We need the end fitting that joins a steel ring to a coated wire rope, for good, on the tether between two ankle cuffs. Datum is the ring's centre, with X toward the rope.

The ring is 3.5 mm round wire on a mean radius of 9.5 mm. It will be hardened and nickel plated. At least 270° of it must stay bare, because a swivel slides round it.

The rope leaves along X. It is 5 mm thick, of 6x7 strands, in a PVC jacket 6 mm outside that stands neither welding heat nor a plating bath.

The pull is 2,220 N, straight along X. Stay within 45 mm of the datum and 15 mm wide. An inspector must be able to see that the rope is fully home. Expect sweat, rain and disinfectant. We use 40,000 a year.

The jacket decides the order: everything hot or wet must be finished before the rope goes in. So the fitting is a mild steel tube, 11 × 2 mm. It is welded to the ring, hardened and plated with it, and swaged on the rope last. Mild steel hardens far less than the ring, so it should still squeeze; that needs a test.

The tip closes on the ring, with a weld bead over 64°, which leaves 296° bare. The swaged barrel is 22 mm long and 8.4 mm thick, with two flat folds 13.2 mm across that take up the spare metal.

The rope goes 26 mm in and is squeezed to 4.2 mm over 19 mm. At 150 MPa and friction 0.2 that grips π × 4.2 × 19 × 30 = 7.5 kN, an estimate to be proved by pulling. The mouth is 6 mm wide for 3 mm, to take the jacket's end.

A 2 mm hole in the underside lies at the rope's end. It drains the plating bath and shows that the rope is home.

The part in FreeCAD (millimetres):

```python
"""Sleeve. Along +X from the centre of its ring: the tip is closed on the ring and welded, the rest swaged into a barrel with two folds."""

import FreeCAD as App
import Part
from FreeCAD import Vector

CORNER_R = 0.5
RING_R, WIRE_D = 9.5, 3.5
SEAM_AT = 58  # degrees from the sleeve, where a pull hardly bends the ring: its butt weld, trimmed flush
SLEEVE_END, SWAGE_L, SWAGE_W = 39.5, 22, 13.2
SWAGE_X = SLEEVE_END - SWAGE_L
SLEEVE_TIP = [(RING_R, 11, 4.2), (13.5, 11.5, 9.4), (SWAGE_X, 13, 8.8)]  # x, width, height
BEAD_D, BEAD_SPAN = 4.6, 64
CABLE_D = 6
TUBE_D = 11
SWAGE_D = 8.4
FOLD_T = 3.4
JACKET_IN = 3
ROPE_IN = 26
SQUEEZED_D = 4.2  # the 5 mm rope as swaged
DRAIN_X, DRAIN_D = 14.5, 2  # in the underside: lets oil and plating baths out, and shows that the rope is home

X_AXIS = Vector(1, 0, 0)
Z_AXIS = Vector(0, 0, 1)


def hoop(wire_d, start, span):
    """A round ring about the origin, or part of one."""
    torus = Part.makeTorus(RING_R, wire_d / 2, Vector(), Z_AXIS, 0, 360, span)
    return torus.rotated(Vector(), Z_AXIS, start)


def make_ring():
    return hoop(WIRE_D, SEAM_AT, 360)


sections = [
    Part.Wire(
        Part.Ellipse(Vector(x, width / 2, 0), Vector(x, 0, height / 2), Vector(x, 0, 0)).toShape()
    )
    for x, width, height in SLEEVE_TIP
]
tip = Part.makeLoft(sections, True, False, False, 8)

r = FOLD_T / 2
y = SWAGE_W / 2 - r
outline = [
    Part.LineSegment(Vector(SWAGE_X, -y, -r), Vector(SWAGE_X, y, -r)),
    Part.Arc(Vector(SWAGE_X, y, -r), Vector(SWAGE_X, y + r, 0), Vector(SWAGE_X, y, r)),
    Part.LineSegment(Vector(SWAGE_X, y, r), Vector(SWAGE_X, -y, r)),
    Part.Arc(Vector(SWAGE_X, -y, r), Vector(SWAGE_X, -y - r, 0), Vector(SWAGE_X, -y, -r)),
]
folds = Part.Face(Part.Wire([c.toShape() for c in outline])).extrude(Vector(SWAGE_L, 0, 0))

barrel = Part.makeCylinder(SWAGE_D / 2, SWAGE_L, Vector(SWAGE_X, 0, 0), X_AXIS)
barrel = barrel.rotated(Vector(), X_AXIS, 90)  # puts the seam edge inside a fold
swaged = barrel.fuse(folds).removeSplitter()
corners = [
    e
    for e in swaged.Edges
    if e.BoundBox.XLength > SWAGE_L / 2
    and abs(e.CenterOfMass.y) < SWAGE_D / 2  # where the folds leave the barrel
]
swaged = swaged.makeFillet(CORNER_R, corners)

rope_depth = ROPE_IN + 1
rope_hole = Part.makeCylinder(
    SQUEEZED_D / 2, rope_depth, Vector(SLEEVE_END - rope_depth, 0, 0), X_AXIS
)
jacket_hole = Part.makeCylinder(
    CABLE_D / 2, JACKET_IN, Vector(SLEEVE_END - JACKET_IN, 0, 0), X_AXIS
)
drain = Part.makeCylinder(DRAIN_D / 2, TUBE_D, Vector(DRAIN_X, 0, -TUBE_D))

sleeve = (
    tip.fuse(swaged)
    .fuse(hoop(BEAD_D, -BEAD_SPAN / 2, BEAD_SPAN))
    .cut(make_ring())
    .cut(rope_hole)
    .cut(jacket_hole)
    .cut(drain)
    .removeSplitter()
)

result = sleeve
Part.show(result)
```
